A vertical belt drive is tensioned by lifting its motor, and this part holds the motor while that happens. The motor has a 56.4 mm square flange, holes at 47.14 mm square and a 38.1 mm pilot; from its axis, on the front face of the 10 mm plate through which it passes, the plate is cut away to 30 mm on the right, then offers vertical slots for M4 screws 38 mm out and 18 mm above and below, giving 2 mm of lift or drop. A belt runs in front, its rear edge 8 mm from the plate, a cover stands 30 mm to the left and 30.8 mm above, and a cable hole begins 52 mm to the right. Belt and motor weight together pull down with up to 155 N, and 400 a year are built.

The motor can only be held from one side, because the plate is cut away around it. The mount is therefore a flat piece, 72 x 56 mm, which backs the motor's flange and reaches 44 mm to the right, onto the plate.

At 155 N and a 38 mm lever the two plate screws resist 5.9 N m across 36 mm. Each must hold about 181 N by friction, well within what a tightened M4 clamps.

It is 6 mm thick, which leaves 2 mm behind the belt and gives each M4 screw 6 mm of thread. All screws enter from behind, clear of the belt and pulley. A 38.2 mm bore centres the motor on its pilot. At full lift the top edge is still 0.8 mm from the cover. I mill it from 6061-T6 and anodise it.

The part in FreeCAD (millimetres):

```python
"""Z motor mount."""

import FreeCAD as App
import Part
from FreeCAD import Vector

Y = Vector(0, 1, 0)


def pair(half, middle=0):
    return (middle - half, middle + half)


def grid(*axes):
    """Every point that the given coordinates make; each is one number or several."""
    us, vs = (a if isinstance(a, (tuple, list)) else (a,) for a in axes)
    return [(u, v) for u in us for v in vs]


NEMA23_HOLES = pair(23.57)
NEMA23_PILOT = 38.1
Z_MOUNT_T = 6
Z_MOUNT_SCREWS = grid(38, pair(18))


def holes(points, way, d, depth):
    return [Part.makeCylinder(d / 2, depth, Vector(x, 0, z), way) for x, z in points]


mount = Part.makeBox(72, Z_MOUNT_T, 56, Vector(-28, -Z_MOUNT_T, -28))
corners = [e for e in mount.Edges if abs(e.Length - Z_MOUNT_T) < 1e-6]
mount = mount.makeFillet(2, corners)

mount = mount.cut(
    holes([(0, 0)], -Y, NEMA23_PILOT + 0.1, Z_MOUNT_T)
    + holes(grid(NEMA23_HOLES, NEMA23_HOLES) + Z_MOUNT_SCREWS, -Y, 4, Z_MOUNT_T)
)

result = mount
Part.show(result)
```
